One bolt holds a front derailleur to its frame tab, and is slackened whenever the height or angle is set.

From the derailleur's seat outward, the bolt passes:

- the tab, 2.6 mm, slot 6 mm wide
- a concave washer, 2.8 mm at its middle, bore 5.5 mm
- a flat washer, 1.21 mm, 12.4 mm across, bore 5.3 mm

Inward from the seat lies an M5 × 0.8 thread in aluminium, 13 mm deep.

Tightening torque is 5 N·m with an 8 mm spanner. The joint must hold 2.5 N·m about the tab's upright axis; the tab's faces have radii of 5 and 7.6 mm. It sits in the spray of the wheels. 50,000 a year.

At 5 N·m an M5 bolt pulls 5 / (0.2 × 0.005) = 5 kN. Friction on the tab's two faces then holds about 5,000 × 0.15 × 12.6 mm = 9.5 N·m, nearly four times the need. The thread sees 5,000 / 14.2 = 350 MPa, which cold-worked 304 stainless carries, though without much to spare for a heavy hand.

The parts outside the seat add up to 6.6 mm. A 16 mm shank puts 9.4 mm into the aluminium, nearly twice the diameter, and stays 3.6 mm short of the thread's end.

Under the 8 mm hexagon, 3 mm high, a conical flange 11.5 mm across spreads the force over the flat washer at about 60 MPa. It stays inside the washer's rim.

Flange and hexagon are cold headed in one die, and the thread is rolled. Stainless needs no plating that a spanner could chip.

The model, in CadQuery:

```python
"""Mounting bolt."""

from math import cos, pi
import cadquery as cq

HEX, HEX_H, FLANGE = 8, 3, (11.5, 2)
MOUNT_L = 16


def turned(profile):
    """A profile (r, z) spun about z."""
    return cq.Workplane("XZ").polyline(profile).close().revolve(360, (0, 0, 0), (0, 1, 0))


def shank(d, length):
    """The profile of a shank below z = 0, from its chamfered tip up."""
    return [(0, -length), (d * 0.4, -length), (d / 2, d / 10 - length), (d / 2, 0)]


def hex_crown(z):
    """The profile that crowns a hexagon head that starts at z, clear of its corners."""
    corner = HEX / 2 / cos(pi / 6)
    top = HEX / 2 - 0.1
    # the cone meets the corners 0.4 below the top and runs on as far again
    outer = 2 * corner - top
    return [(0, z), (outer, z), (outer, z + HEX_H - 0.8), (top, z + HEX_H), (0, z + HEX_H)]


FLANGE_PROFILE = [(FLANGE[0] / 2, 0), (FLANGE[0] / 2, 0.6), (4.7, FLANGE[1])]
z = FLANGE[1]
profile = shank(5, MOUNT_L) + FLANGE_PROFILE + [(0, z)]

head = (
    cq.Workplane("XY", origin=(0, 0, z))
    .polygon(6, HEX / cos(pi / 6))
    .extrude(HEX_H)
    .intersect(turned(hex_crown(z)))
)

result = turned(profile).union(head)
```
